- Links a humanoid's waist yaw drive to the cross on which its trunk rolls and pitches.
- Datum: cross centre; y backward, z up.
- Below: drive flange 42 mm across, face at z = -42 with a 0.15 friction shim on it, six M4 on a 32 circle, 3 mm dowel, 18 mm cable mouth. A fixed crown, 75 across, surrounds it from z = -44 down.
- Bearing ring: bore 80, z = -50 to -58; it takes the trunk's tilt.
- Yaw stop on the pelvis: x = ±13, y = -48 to -52.5, top at z = -39. Stop at ±155 degrees.
- Cross: 18 thick, arms to x = ±31.9 and y = ±17.9; 10 mm roll pins along y in flanged bushes, 12 outside. Stop its roll at 17 degrees.
- Trunk knuckles: 28 across, from x = ±33 outward; they roll with the cross.
- Two rods: balls at x = ±63, y = -51.2, z = -22.8, on a 12.04 bar; 2.3 kN each.
- A leg cable runs down behind the cross into the mouth.
- 50 yearly.

The yoke has to serve two bearings on one axis, so I cut it from a single block of 7075-T6, milled on five sides. A recess centres it on the drive flange. Round the crown hangs a 2 mm skirt, 79.95 outside, which is bonded into the ring.

Two 10 mm lugs carry the roll pins. The rod bar is pressed through a 20 mm sleeve on a 28 wide arm. Both rods together bend that arm by 4.6 kN × 22 mm at the front lug, where it's 30 high: 24 MPa.

A 16 wide dog at the back meets the pelvis's stop. Two posts under the cross end the roll, their tops sloped to meet it flat. At 17 degrees the trunk's knuckles swing in to x = 27.5, so above z = -25 the posts step back from 29 to 26.5. A 16 mm hole in the rear lug lets the leg cable through, in a grommet.

The part in FreeCAD (millimetres):

```python
"""Waist yoke."""

import math
import FreeCAD as App
import Part
from FreeCAD import Vector

WAIST_FLANGE_Z, WAIST_Z = 1082, 1124
TRAVEL = {"waist roll": (-15, 15)}
ROLL_OVERRUN = 2
GLUE_PLAY = 0.05
LEAD_IN = 0.5
CLEARANCE = {2.5: 2.9, 3: 3.4, 4: 4.5, 5: 5.5, 6: 6.6}
COUNTERBORE = {2.5: 4.9, 3: 6.1, 4: 7.5, 5: 9.2, 6: 10.6}
X, Y, Z = Vector(1, 0, 0), Vector(0, 1, 0), Vector(0, 0, 1)


def polar(radius, angle):
    return radius * math.cos(math.radians(angle)), radius * math.sin(math.radians(angle))


def prism(points, way):
    return Part.Face(Part.makePolygon(points + points[:1])).extrude(way)


def blended(diameter, ribs, z0, z1, radius):
    """A disc with ribs (half width, y0, y1), its sharp inside corners rounded, as a cutter leaves them."""
    disc = Part.makeCylinder(diameter / 2, z1 - z0, Vector(0, 0, z0))
    boxes = [Part.makeBox(2 * half, y1 - y0, z1 - z0, Vector(-half, y0, z0)) for half, y0, y1 in ribs]
    plate = disc.multiFuse(boxes).removeSplitter()
    corners = []
    for edge in plate.Edges:
        c = edge.CenterOfMass
        if abs(math.hypot(c.x, c.y) - diameter / 2) < 1e-3 and abs(c.y) > 1:
            corners.append(edge)
    return plate.makeFillet(radius, corners)


BUSH_OD = 12
RECESS = 1  # a link's recess over the output flange
SHIM = 0.15  # diamond-coated friction shim between an output flange and its link

# The medium module's output
FLANGE = 42
OUTPUT = (32, 6, 4, 10, 3)  # bolt circle, count, thread, screw length, grip
MOUTH = 18  # cable mouth in the output

CROWN_D = 75
CROWN_DROP = 8
WAIST_RING = (80, 96, 8)  # the crossed roller ring in the boss, which takes the trunk's weight and tilt off the reducer
NOSE = (13, 52.5, 111)  # half width, front and top of the waist's yaw stop; the top is measured from 150 below the cross centre
CROSS_LUGS = (19, 29)
CROSS = 9
BAR_D = 12


def cross_lug(y, foot):
    """A lug that carries one of a cross's roll pins, rising from z = foot."""
    lug = Part.makeBox(28, CROSS_LUGS[1] - CROSS_LUGS[0], 13 - foot, Vector(-14, y, foot))
    corners = [e for e in lug.Edges if abs(e.CenterOfMass.z - 13) < 1e-3 and abs(abs(e.CenterOfMass.x) - 14) < 1e-3]
    return lug.makeFillet(13.5, corners)


WAIST_OUTPUT = WAIST_FLANGE_Z - WAIST_Z
WAIST_CRANK = 56
WAIST_CRANK_DROOP = 24
WAIST_LEVER = Vector(0, *polar(-1, WAIST_CRANK_DROOP))
ROLL_STOP_X, ROLL_STOP_LEDGE = (21, 26.5, 29), -25  # inside, tip and foot of the posts that end the roll; the barrels' knuckles swing in over the ledge
YOKE_GROMMET, YOKE_GROMMET_D = Vector(0, CROSS_LUGS[1], -24), 16  # where the legs' cable passes the rear lug

base, bar = WAIST_OUTPUT - RECESS, WAIST_LEVER * WAIST_CRANK
seat, end, brim = (WAIST_RING[0] - GLUE_PLAY) / 2, WAIST_OUTPUT - CROWN_DROP - WAIST_RING[2], base + 4
tilt = math.radians(TRAVEL["waist roll"][1] + ROLL_OVERRUN)


def under_cross(x):
    return x, -CROSS / math.cos(tilt) - x * math.tan(tilt)


inside, tip, foot = ROLL_STOP_X

hub = blended(64, [(14, -36, 0)], base, base + 9, 6.5)

crown_r, shoulder = (CROWN_D + 1) / 2, WAIST_OUTPUT - CROWN_DROP
crown = Part.Face(Part.makePolygon([Vector(r, 0, z) for r, z in [
    (crown_r, base), (crown_r, end), (seat - LEAD_IN, end), (seat, end + LEAD_IN),
    (seat, shoulder), (41, shoulder), (41, base), (crown_r, base),
]])).revolve(Vector(0, 0, 0), Z, 360)

plate = blended(82, [(8, 0, NOSE[1]), (14, -43, 0)], base, brim, 4.5)  # the dog that meets the pelvis's nose

crank = prism([Vector(-14, y, z) for y, z in [
    (-43, base), (-20, base), (-20, bar.z + 10), (bar.y, bar.z + 10), (bar.y - 4.7, bar.z - 8.8), (-43, base + 4.5),
]], X * 28)
crank = crank.makeFillet(4.5, [e for e in crank.Edges if (e.CenterOfMass - Vector(0, -43, base + 4.5)).Length < 1e-3])
barrel = Part.makeCylinder(10, 66, Vector(33, bar.y, bar.z), Vector(-1, 0, 0))

roll_stop = prism([Vector(x, -8, z) for x, z in [
    (inside, base), (foot, base), (foot, ROLL_STOP_LEDGE), (tip, ROLL_STOP_LEDGE), under_cross(tip), under_cross(inside),
]], Y * 16)

lugs = [cross_lug(y, base) for y in (CROSS_LUGS[0], -CROSS_LUGS[1])]

yoke = plate.fuse(crown).removeSplitter()
yoke = yoke.fuse(hub).removeSplitter()
yoke = yoke.fuse(crank).removeSplitter()
yoke = yoke.fuse(barrel).removeSplitter()
yoke = yoke.multiFuse([roll_stop, roll_stop.mirror(Vector(0, 0, 0), X)] + lugs).removeSplitter()

# The pins' bushes
holes = [Part.makeCylinder(BUSH_OD / 2, CROSS_LUGS[1] - CROSS_LUGS[0], Vector(0, y, 0), Y) for y in (CROSS_LUGS[0], -CROSS_LUGS[1])]

# The recess for the output flange, and the holes of its dowel and screws
circle, count, thread, length, grip = OUTPUT
holes.append(Part.makeCylinder(FLANGE / 2, RECESS + SHIM, Vector(0, 0, base)))
holes.append(Part.makeCylinder((thread - 1 + 0.1) / 2, 3, Vector(0, -circle / 2, WAIST_OUTPUT)))
for k in range(count):
    x, y = polar(circle / 2, 360 * k / count)
    holes.append(Part.makeCylinder(CLEARANCE[thread] / 2, grip, Vector(x, y, WAIST_OUTPUT)))
    holes.append(Part.makeCylinder(COUNTERBORE[thread] / 2, 30, Vector(x, y, WAIST_OUTPUT + grip)))

holes.append(Part.makeCylinder(MOUTH / 2, 12, Vector(0, 0, WAIST_OUTPUT)))
holes.append(Part.makeCylinder(YOKE_GROMMET_D / 2, 12, YOKE_GROMMET + Y * (CROSS_LUGS[0] - CROSS_LUGS[1]), Y))
holes.append(Part.makeCylinder(BAR_D / 2, 66, Vector(33, bar.y, bar.z), Vector(-1, 0, 0)))

result = yoke.cut(holes).removeSplitter()
Part.show(result)
```
